Each side of a spraying drone has a folding spray boom, and this part carries its pivot on the landing gear. Measured from the axis of an 18 mm rail that runs fore and aft, the pivot lies 21 mm outboard and 6 mm up, parallel to the rail. The boom ends in a tongue 8 mm thick, with a flat 8.5 mm from the pivot. An M4 screw and a disc spring press across the joint with 450 N over a width of 15 mm, and that friction must hold the boom anywhere in its 103.7 degrees of travel. The boom's weight gives 0.3 N m, three times that in a hard landing. Spread, its tail rests on an M3 bolt 23 mm outboard and 20 mm below the rail's axis; folded, it needs a stop, leaning 20 degrees inboard. Two M3 x 30 bolts cross the rail 16 mm apart, leaning the same 20 degrees. Yearly need: 4,000, for outdoor use.

The friction only works if the fork can close on the tongue. So the cheeks are thin, 3.5 mm each, and joined only near the rail. PA6-GF30 bends that little without harm, and moulding gives the fork, seats and bores in one piece.

A sleeve 27 mm long surrounds the rail with a wall of 2.7 mm. Its bore is 18.2 mm in the middle and opens slightly toward both ends, where the core halves are drawn. The two bolts fix the mount's angle, which clamping alone would leave to friction. Each has a flat seat for its head and a hexagon pocket for its nut.

The slot's floor lies 13.3 mm from the rail's axis, square to the 20 degree lean. The boom's flat lands on it when folded, so no extra stop is needed. The cheeks reach down to carry the M3 bolt for the spread position.

The model, in build123d:

```python
"""Boom mount. Bolted on the rail. Its fork is drawn onto the boom socket's tongue by the pivot's spring, and the slot's floor stops the folded boom."""

import math
from build123d import *

FIT = 0.1
LEAD_IN = 0.8
SLOPE = 1
M3_CLEAR = 3.4
NUT_POCKET, NUT_SINK, NUT_BOSS = 5.8, 2, 9  # keeps an M3 nut from turning
DRAFT = 0.6
SKID_D = 18
LEG_LEAN = 20
TEE_D = 26
TEE_GRIP = 25
MOUNT_BOLTS = (-8, 8)
FORK_W = 15
BOOM_PIVOT = (21, 6)
BOOM_STOP = (23, -20)
TONGUE_T = 8
TONGUE_R = 8.5
BOOM_SPRING = (10, 4.2, 0.6, 0.7)
ADD = Mode.ADD
CUT = Mode.SUBTRACT


def sin(a):
    return math.sin(math.radians(a))


def cos(a):
    return math.cos(math.radians(a))


def outline(points, plane=Plane.XY, corner=0, inset=0):
    """A polygon, drawn in by inset, with rounded corners."""
    if sum(a[0] * b[1] - b[0] * a[1] for a, b in zip(points, points[1:] + points[:1])) < 0:
        points = points[::-1]
    with BuildSketch(plane) as sketch:
        Polygon(*points, align=None)
        if inset:
            offset(amount=-inset, kind=Kind.INTERSECTION)
        if corner:
            fillet(sketch.vertices(), corner)
    return sketch.sketch


def prism(points, low, high, plane=Plane.XY, corner=0, inset=0, mode=ADD, draft=0):
    """A polygon extruded from low to high along the plane's normal; with draft it narrows on the way."""
    extrude(outline(points, plane.offset(low), corner, inset), high - low, dir=plane.z_dir, taper=draft, mode=mode)


def rod(d, start, end, mode=ADD):
    """A round boss, or with CUT a hole, between two points."""
    way = Vector(end) - Vector(start)
    add(Solid.make_cylinder(d / 2, way.length, Plane(Vector(start), z_dir=way)), mode=mode)


def turned(profile, axis=Axis.Z, mode=ADD):
    """A closed profile of (radius, length) about Z or X."""
    along_x = axis.direction.X > 0.5
    revolve(outline([(z, r) for r, z in profile], Plane.XY) if along_x else outline(list(profile), Plane.XZ), axis, mode=mode)


def regular(flats, sides, turn=0):
    """A regular polygon by its width across flats."""
    r = flats / 2 / cos(180 / sides)
    return [(r * cos(turn + 360 * k / sides), r * sin(turn + 360 * k / sides)) for k in range(sides)]


def spot(plane, *point):
    return plane.from_local_coords(point)


def spindle(profile, plane):
    """A closed profile of (radius, length) about the plane's normal."""
    with BuildPart() as part:
        turned(profile)
    return plane.location * part.part


def nut_seat(place, room):
    """A raised hexagon pocket for an M3 nut, with room above it."""
    plane = Plane(place)
    add(spindle([(0, -3), (NUT_BOSS / 2 + 0.1, -3), (NUT_BOSS / 2 - 0.1, NUT_SINK), (0, NUT_SINK)], plane))
    prism(regular(NUT_POCKET, 6), 0, room, plane, mode=CUT)


def bolt_pad(middle, way):
    """A flat seat, a nut's pocket and the hole for an M3 x 30 through the sleeve and the rail."""
    screw, nut = bolted(HOME, middle, way, TEE_GRIP)
    rod(8, screw.position, spot(Plane(screw), 0, 0, -2))
    nut_seat(nut, 2.5)
    rod(M3_CLEAR, screw.position, nut.position, CUT)
    rod(8, screw.position, spot(Plane(screw), 0, 0, 2.5), CUT)


ALONG_Y = Plane(origin=(0, 0, 0), x_dir=(1, 0, 0), z_dir=(0, -1, 0))  # sketch in x and z; its normal is -y
RAIL_UP = (-sin(LEG_LEAN), 0, cos(LEG_LEAN))
RAIL_FRAME = Plane(Rot(0, -LEG_LEAN, 0) * ALONG_Y.location)
RAIL_HALF, FORK_FLOOR = 13.5, BOOM_PIVOT[0] * cos(LEG_LEAN) + BOOM_PIVOT[1] * sin(LEG_LEAN) - TONGUE_R


def rail_core():
    """The rail's bore in the boom mount, drafted from its middle."""
    r, mouth = SKID_D / 2 + FIT, SKID_D / 2 + FIT + RAIL_HALF * sin(DRAFT)
    half = [(mouth, RAIL_HALF - LEAD_IN), (mouth + LEAD_IN, RAIL_HALF), (0, RAIL_HALF)]
    return spindle([(x, -y) for x, y in half[::-1]] + [(r, 0)] + half, ALONG_Y)


def at(point, way=(0, 0, 1)):
    """A place whose z axis points along way."""
    return Plane(Vector(point), z_dir=Vector(way)).location


def bolted(frame, middle, way, grip, turn=0):
    """The places of a screw and its nut on the two sides of a grip."""
    half = Vector(way) * (grip / 2)
    return frame * at(Vector(middle) + half, way), frame * at(Vector(middle) - half, -Vector(way)) * Rot(0, 0, turn)


HOME = Location()

(x, z), (stop_x, stop_z), r = BOOM_PIVOT, BOOM_STOP, TEE_D / 2 - 1.2
with BuildPart() as cheek:
    prism([(4, 10), (x + 2, z + 10), (x + 9, z + 4), (stop_x + 7, stop_z - 6), (stop_x - 6, stop_z - 7), (7, -8)], TONGUE_T / 2, FORK_W / 2, ALONG_Y, 3, draft=SLOPE)
with BuildPart() as part:
    add(spindle([(0, -RAIL_HALF), (r - 0.2, -RAIL_HALF), (r, 0), (r - 0.2, RAIL_HALF), (0, RAIL_HALF)], ALONG_Y))
    prism([(6, -7), (FORK_FLOOR, -5), (FORK_FLOOR, 8), (6, 8.4)], -TONGUE_T / 2, TONGUE_T / 2, RAIL_FRAME)
    add([cheek.part, mirror(cheek.part, Plane.XZ, mode=Mode.PRIVATE)])
    for y in MOUNT_BOLTS:
        bolt_pad((0, y, 0), RAIL_UP)
    add(rail_core(), mode=CUT)
    for d, (x, z) in ((BOOM_SPRING[1], BOOM_PIVOT), (M3_CLEAR, BOOM_STOP)):
        rod(d, (x, -8, z), (x, 8, z), CUT)

result = part.part
```
